The deck joins a robot's lamp tower to its base frame and roofs the electronics. Datum: centre of its underside, x forward.

- Frame, M5 threads below: (-131, ±60), (-131, ±158), (131, ±158), (134, ±60). The front ones may be 1 mm off fore and aft.
- Tower, M6 screws from below: (±39, ±170), (±148, ±130), (±165, 0), and at radius 93 at 90, 210 and 330 degrees, plus an earth screw at 150. Two 5 mm pins at 30 and 270 degrees stand 3.5 proud.
- Plastic shoulder below: a level flange between outlines of 413 × 423 and 384 × 394, M4 threads at (±194, ±111) and (±106, ±199).
- Cable grommets for 40 mm holes at (-20, 0) and (36, 21).

A push on the head puts 300 N up or down on each pair at y = ±170. Liquids get spilt on top, under UV-C light. Weight up here counts against stability. 300 a year.

Spilt liquid and weight decide the material: 4 mm aluminium 5052-H32, anodised. It weighs about 1.7 kg, where steel of that thickness would weigh nearly 5. Anodising insulates, and could leave the deck unearthed close to mains leads, so a circle of 16 mm round the earth screw's hole is masked on the underside and stays bare for the earth lead's terminal.

The outline is 410 × 420 mm, so the deck laps 13 mm over the shoulder's flange and liquid runs off outside. The holes are sealed too: bonded washers under the screw heads on top, silicone round the tower's screws and pins (at the earth screw only on the upper side, under the column, so that the bare circle stays clean), and grommets with a 12 mm collar. These seals are fitted at assembly, so the model shows only their holes. There are no folds. It is a flat laser-cut plate whose upper edge, open to the hand, gets a 0.5 mm chamfer on the router.

The 300 N pair at the side is the worst load, as it stands between front and rear frame screws. Each 150 N has a lever of 92 mm, and a strip 80 mm wide, less its 6.6 mm screw hole, then sees 150 × 92 / 196 = 70 MPa, well below the alloy's yield.

The rear frame holes are round and locate the deck. The front ones are slots, 2 mm longer fore and aft, which take up the frame's tolerance. Holes of 5.4 mm receive the two pins, which set the column's angle.

The model, in FreeCAD:

```python
"""Deck."""

import math

import FreeCAD as App
import Part
from FreeCAD import Vector


class Plan:
    """A rounded square: half length, half width, corner radius and the corner's centre."""

    def __init__(self, a, b, r, cx, cy):
        self.a = a
        self.b = b
        self.r = r
        self.cx = cx
        self.cy = cy


def grid(x, y):
    return [(-x, y), (x, y), (-x, -y), (x, -y)]


def polar(radius, *angles):
    return [(radius * math.cos(math.radians(a)), radius * math.sin(math.radians(a))) for a in angles]


CLEAR = {3: 3.4, 4: 4.5, 5: 5.5, 6: 6.6, 8: 9}  # clearance holes, ISO 273 medium
SHEET = 3
DECK_T = 4
PORT_R = 93
PORT_ANGLES = (90, 210, 330)
EARTH_PORT = polar(PORT_R, 150)  # on the underside, mask a circle of 16 round this hole before anodising
PIN_PORTS = polar(PORT_R, 30, 270)
PIN_HOLE = 5.4
RACK_Y = 170
RACK_W = 90
RACK_TIP_R = 6
RACK_PORT_X = RACK_W / 2 - RACK_TIP_R
MIDDLE_ROD_X = 165
RODS = grid(148, 130) + [(MIDDLE_ROD_X, 0), (-MIDDLE_ROD_X, 0)]
TOWER_SCREWS = polar(PORT_R, *PORT_ANGLES) + grid(RACK_PORT_X, RACK_Y) + RODS
DECK_GROMMETS = [(-20, 0), (36, 21)]
BIG_GROMMET = (40, 32, 45)
DECK_INSET = 38
DECK_CHAMFER = 0.5
DECK_SCREW_Y = (158, 60)
BASE = Plan(243, 248, 169, 74, 79)
SHOULDER_SCREW_INSET = 44.5
COVER_ANGLES = [q + a for q in (0, 90, 180, 270) for a in (15, 75)]
FLANGE_HOLE = 19
BAY_X = 115  # outer face of the frame's upright sheets, front and rear
FRAME_PLAY = 1  # the frame's front threads may be this far off, fore and aft


def squared(inset, height):
    """The base's outline."""
    a, b = BASE.a - inset, BASE.b - inset
    box = Part.makeBox(2 * a, 2 * b, height, Vector(-a, -b, 0))
    corners = [e for e in box.Edges if abs(e.Vertexes[0].Z - e.Vertexes[1].Z) > height / 2]
    return box.makeFillet(BASE.r - inset, corners)


def on_corner(plan, angle, inset):
    (c, s), = polar(1, angle)
    return math.copysign(plan.cx, c) + (plan.r - inset) * c, math.copysign(plan.cy, s) + (plan.r - inset) * s


SHOULDER_SCREWS = [on_corner(BASE, a, SHOULDER_SCREW_INSET) for a in COVER_ANGLES[-2:] + COVER_ANGLES[:-2]]
DECK_SCREWS = [(x, s * y) for x, ys in ((BAY_X - SHEET + FLANGE_HOLE, DECK_SCREW_Y[:1]), (SHEET - BAY_X - FLANGE_HOLE, DECK_SCREW_Y), (BAY_X + FLANGE_HOLE, DECK_SCREW_Y[1:]))
               for y in ys for s in (1, -1)]  # into the frame


def round_holes(d, points):
    return [Part.makeCylinder(d / 2, DECK_T, Vector(x, y, 0)) for x, y in points]


def slot(x, y, play, d):
    r = d / 2
    x0, x1 = x - play, x + play
    a, b = Vector(x0, y - r, 0), Vector(x1, y - r, 0)
    c, d = Vector(x1, y + r, 0), Vector(x0, y + r, 0)
    wire = Part.Wire([
        Part.LineSegment(a, b).toShape(),
        Part.Arc(b, Vector(x1 + r, y, 0), c).toShape(),
        Part.LineSegment(c, d).toShape(),
        Part.Arc(d, Vector(x0 - r, y, 0), a).toShape(),
    ])
    return Part.Face(wire).extrude(Vector(0, 0, DECK_T))


def frame_holes(points):
    """For M5 into the frame: round at the rear, slots at the front."""
    holes = round_holes(CLEAR[5], [p for p in points if p[0] < 0])
    return holes + [slot(x, y, FRAME_PLAY, CLEAR[5]) for x, y in points if x > 0]


deck = squared(DECK_INSET, DECK_T)
top_edges = [e for e in deck.Edges if e.CenterOfMass.z > DECK_T - 0.01]
deck = deck.makeChamfer(DECK_CHAMFER, top_edges)  # this edge lies open to the hand

holes = frame_holes(DECK_SCREWS)
for d, points in ((CLEAR[6], TOWER_SCREWS + EARTH_PORT), (PIN_HOLE, PIN_PORTS), (CLEAR[4], SHOULDER_SCREWS), (BIG_GROMMET[0], DECK_GROMMETS)):
    holes += round_holes(d, points)
deck = deck.cut(holes)

result = deck
Part.show(result)
```
